There is unused room above the bow thruster's tunnel, and we want at least 40 kg of lift out of it, at any depth to 11,000 m.

The datum is the middle of the tunnel's axis, which runs across the boat. The tunnel is 330 mm in outside diameter. Behind, 300 mm aft of the axis, stand the flat fronts of a left and a right buoyancy block, 6 mm apart at the middle, and yours is carried by the right one. Ahead, a cable 8 mm thick rises 195 mm forward of the axis. On the right the thruster's bracket begins 540 mm from the middle. On each side a post 44 mm thick, which carries the skin, stands 480 mm from the middle and 250 mm aft of the axis; it reaches 505 mm above the axis. The outer skin closes in toward the top: at 485 mm above the axis, with proper clearance, 396 mm is free to each side. One piece, one boat a year.

Only a solid that is lighter than water keeps its lift at this depth without a pressure hull, so this is syntactic foam of 0.64 g/cm³. Flat faces let me saw it from slab with no mould.

It starts 170 mm above the axis, 5 mm clear of the tunnel, and is 315 mm high. It runs from the block behind to 180 mm ahead of the axis, short of the cable, which makes it 480 mm long. The foot is 840 mm wide, which keeps it 38 mm clear of the posts; the skin would allow more there. The sides lean in to 780 mm at the top, where the skin sets the width.

That is 0.122 m³, and at 385 kg of lift per cubic metre it gives 47 kg. The right half of the back face is bonded to its neighbour. The load on that bond is small, so the block has no bolt holes to cost it foam.

CAD program (CadQuery, mm):

```python
"""Tunnel block, sawn to the hull. The bow points to -y, and y = 0 is the block's middle, 60 mm aft of the tunnel's axis. Heights are the boat's: that axis is at z = 3205."""

import cadquery as cq

y0, y1 = -1310, -830
foot, top = 3375, 3690
outer = 420
room = 390  # the half width that is free within the skin at the top

result = (
    cq.Workplane("XZ")
    .polyline([(outer, foot), (room, top), (-room, top), (-outer, foot)])
    .close()
    .extrude((y1 - y0) / 2, both=True)
)
```
